Needed: one side of a spraying drone's landing gear, with a front and a rear leg. 3,000 a year.

Datum: the ground under the frame's middle, x to the side, y fore and aft, z up.

- Each leg enters a socket of 28.3 mm bore. The socket axes start at (199.4, ±199.4, 535) and lean 20.4° outward along the diagonals. Along the axis, the seat's floor is at 14 mm, a level M5 cross bolt at 44 mm and the mouth at 64 mm.
- A crossbar along x is clamped to each leg at z = 249, by M4 bolts through the leg 38 mm above and below, measured along the leg. These bolts are square to both leg and crossbar.
- Each leg's foot takes 772 N upward in a hard landing.
- The full drone must stand on a 15° slope with its mass as high as 785 mm, so ground contact must reach 210 mm from the middle each way.
- Rough soil, stones, fertiliser.

One bent tube can be both legs and both feet, with no joints near the ground. The sockets set 28 mm outside. With a 2 mm wall the section modulus is 992 mm³. The foot's contact lies up to 128 mm sideways from the socket's mouth, so the stress there is 772 × 128 / 992 = 100 MPa, well within 6061-T6.

Each leg runs straight down its socket's axis, then turns into a foot along y. The flat contact reaches 257 mm fore and aft and lies 336 mm out, beyond the 210 mm asked. Between the feet the tube's axis rises to 152 mm, so a ridge under the middle doesn't lift the drone off its feet.

All six bends have the same 62 mm centre radius, so one former makes them. The tube is solution-treated and quenched, bent while it is still soft from that, and then aged to T6. The bolt holes are drilled afterwards in a jig, because bending would shift them. Powder coating keeps fertiliser off the outside.

The bore stays bare, and what runs in at the open tops and the bolt holes would stand in the feet, the lowest parts of the tube. So each foot has a 6 mm drain in its underside, at y = ±235, the middle of its flat, drilled in the same jig. Soil can plug a drain there, so both are cleared with a wire when the drone is washed.

CAD program (FreeCAD, mm):

```python
"""Landing hoop."""

import math
import FreeCAD as App
import Part
from FreeCAD import Vector

X = Vector(1, 0, 0)
Z = Vector(0, 0, 1)
CLEAR = {3: 3.4, 4: 4.5, 5: 5.5, 6: 6.6}
ARM_Z = 575
RAIL_H = 80
FRAME_FOOT = ARM_Z - RAIL_H / 2
LEG_D = 28
LEG_WALL = 2
LEG_TOP = 282
LEG_LEAN = 20.4
LEG_BEND = 62  # the tightest that the tube bears
LEG_SEAT = 14
LEG_BOLT = 44
FOOT_IN, ARCH_Y, ARCH_Z = 169, 122, 152
BAR_Z = 249
LEG_DOWN = Vector(math.sin(math.radians(LEG_LEAN)), 0, -math.cos(math.radians(LEG_LEAN)))
TEE_THROUGH = (-38, 38)
DRAIN_Y, DRAIN_D = 235, 6  # in the middle of each foot's flat


def slope(angle):
    return math.tan(math.radians(angle))


def drill(at, along, d, depth):
    """A hole's cylinder, from just outside the surface."""
    return Part.makeCylinder(d / 2, depth + 0.5, at - along * 0.5, along)


def leg_corner(z):
    """The x, and the y, of a landing leg's axis at a height."""
    return (LEG_TOP + (FRAME_FOOT - z) * slope(LEG_LEAN)) / math.sqrt(2)


def hoop_path():
    """The corners of the right-hand hoop's centre line, from front to rear."""
    def spot(z, y=None):
        return Vector(leg_corner(z), -(y or leg_corner(z)), z)

    front = [spot(FRAME_FOOT + LEG_SEAT * LEG_DOWN.z), spot(LEG_D / 2), spot(LEG_D / 2, FOOT_IN), spot(ARCH_Z, ARCH_Y)]
    return front + [Vector(p.x, -p.y, p.z) for p in front[::-1]]


def fillet_polyline(points, r):
    """A wire along the points, with its corners rounded."""
    edges = []
    start = points[0]
    for before, corner, after in zip(points, points[1:], points[2:]):
        a = (corner - before).normalize()
        b = (after - corner).normalize()
        half = a.getAngle(b) / 2
        p1 = corner - a * (r * math.tan(half))
        p2 = corner + b * (r * math.tan(half))
        middle = corner + (b - a).normalize() * (r / math.cos(half) - r)
        edges.append(Part.LineSegment(start, p1).toShape())
        edges.append(Part.Arc(p1, middle, p2).toShape())
        start = p2
    edges.append(Part.LineSegment(start, points[-1]).toShape())
    return Part.Wire(edges)


def hoop_bores():
    bores = []
    points = hoop_path()
    for top, foot, sy in ((points[0], points[1], -1), (points[-1], points[-2], 1)):
        down = (foot - top).normalize()
        across = Vector(1, -sy, 0).normalize()
        bores.append(drill(top + down * (LEG_BOLT - LEG_SEAT) + across * (LEG_D / 2), across * -1, CLEAR[5], LEG_D + 1))
        # at the crossbar's end, square to both the bar and the leg
        tee = Vector(leg_corner(BAR_Z), sy * leg_corner(BAR_Z), BAR_Z)
        normal = X.cross(down).normalize()
        for s in TEE_THROUGH:
            bores.append(drill(tee - down * s + normal * (LEG_D / 2), normal * -1, CLEAR[4], LEG_D + 1))
        bores.append(drill(Vector(foot.x, sy * DRAIN_Y, 0), Z, DRAIN_D, 2 * LEG_WALL))  # through the lower wall only
    return bores


def rod(path, start, direction, r):
    """A round bar along the path."""
    profile = Part.Wire([Part.Circle(start, direction, r).toShape()])
    return path.makePipeShell([profile], True, False)


corners = hoop_path()
path = fillet_polyline(corners, LEG_BEND)
direction = (corners[1] - corners[0]).normalize()
outer = rod(path, corners[0], direction, LEG_D / 2)
inner = rod(path, corners[0], direction, LEG_D / 2 - LEG_WALL)
piece = outer.cut(inner)
for bore in hoop_bores():
    piece = piece.cut(bore)

result = piece
Part.show(result)
```
